We need a light spring to close the check valves of a pump for hot acids, ammonia, peroxide and pure water. It sits fully in the liquid at 10 to 100 °C and may give off no metal.

It stands between two faces that are 30 mm apart with the valve shut and 24 mm apart with it open. One is the poppet's cross of four wings. The other is a flat face round an 18 mm outlet that is bevelled to 20 mm, and the spring should not cover that outlet. The poppet's four legs surround the spring on a 24.6 mm circle and slide past it.

The valve seat is 18 mm. The tank can be 1.5 m below the pump, so the valve should open at about 2 kPa. It opens 40 times a minute all year round. The yearly quantity is 2,400.

Metal is ruled out, and PTFE cannot be injection moulded, so this is a moulded PFA coil. Opening at 2 kPa on a 254 mm² seat means 0.5 N with the valve shut.

The coil is 24 mm outside and 18 mm inside, which clears the legs and leaves the outlet open. Its section is 3 x 3 mm. The slot makes four turns, which leaves three free turns of coil between the end rings. With a shear modulus of about 250 MPa the rate is 250 x 3⁴/(5.6 x 21³ x 3) = 0.13 N/mm. The slot's lead of 6.8 mm and gap of 3.8 mm make the free length 34 mm, which gives 0.52 N and 2 kPa. A lead of 7 mm and a gap of 4 mm would keep the section but make it 35 mm long. That gives 0.65 N, and the valve would open at 2.6 kPa, over a quarter too high. PFA softens when hot, so the force at 100 °C is to be tested.

Opening the valve presses it 10 mm in all. The three free turns would touch at 3 x 3.8 = 11.4 mm, so 0.5 mm is left in each gap. The 35 mm spring would be pressed 11 mm out of 12 mm, which leaves only 0.3 mm. Closed rings at both ends give flat seats.

Each half turn of the slot draws straight out to one side, so two mould halves form it and two end slides form the bore. The gate sits on a flat 0.6 mm deep, which keeps its stub off the poppet's legs.

The part in build123d (millimetres):

```python
"""Valve spring. A moulded coil of square section between two closed end rings, at its free length. Each half turn of its slot draws straight out to one side."""

from build123d import *

SPRING_D, SPRING_BORE, SPRING_LEAD, SPRING_GAP, SPRING_TURNS, SPRING_END = 24, 18, 6.8, 3.8, 4, 1.5
SPRING_FREE = SPRING_TURNS * SPRING_LEAD + SPRING_GAP + 2 * SPRING_END  # 4 more than between its seats: 0.52 N at 0.13 N/mm, as the slot's four turns leave three free turns of coil
GATE_FLAT = 0.6  # a flat along the coil sinks the gate's vestige, clear of the poppet's legs


def turned(*points):
    """A body of revolution about z, from (diameter, z) corners."""
    with BuildPart() as body:
        with BuildSketch(Plane.XZ):
            Polygon(*[(d / 2, z) for d, z in points], align=None)
        revolve(axis=Axis.Z)
    return body.part


def ring(outside, bore, length, z=0):
    return turned((bore, z), (outside, z), (outside, z + length), (bore, z + length))


def valve_spring_room():
    return turned((0, 0), (SPRING_BORE + 0.2, 0), (SPRING_BORE - 0.2, SPRING_FREE / 2), (SPRING_BORE + 0.2, SPRING_FREE), (0, SPRING_FREE))


inner, outer, rise = SPRING_BORE / 2 - 1, SPRING_D / 2 + 1, SPRING_LEAD / 2
edge = [(-outer, 0), (-inner, 0), (inner, rise), (outer, rise)]
with BuildPart() as slot:
    with BuildSketch(Plane.YZ):
        Polygon(*edge, *[(y, z + SPRING_GAP) for y, z in reversed(edge)], align=None)
    extrude(amount=outer, taper=-0.5)
with BuildPart() as spring:
    add(ring(SPRING_D, 0, SPRING_FREE))
    add(valve_spring_room(), mode=Mode.SUBTRACT)
    for k in range(2 * SPRING_TURNS):
        add(Pos(0, 0, SPRING_END + k * rise) * Rot(0, 0, 180 * k) * slot.part, mode=Mode.SUBTRACT)
    with BuildSketch(Plane.YZ):
        with Locations((SPRING_D / 2, SPRING_FREE / 2)):
            Rectangle(2 * GATE_FLAT, SPRING_FREE + 2)
    extrude(amount=SPRING_D / 2, both=True, taper=-1, mode=Mode.SUBTRACT)

result = spring.part
```
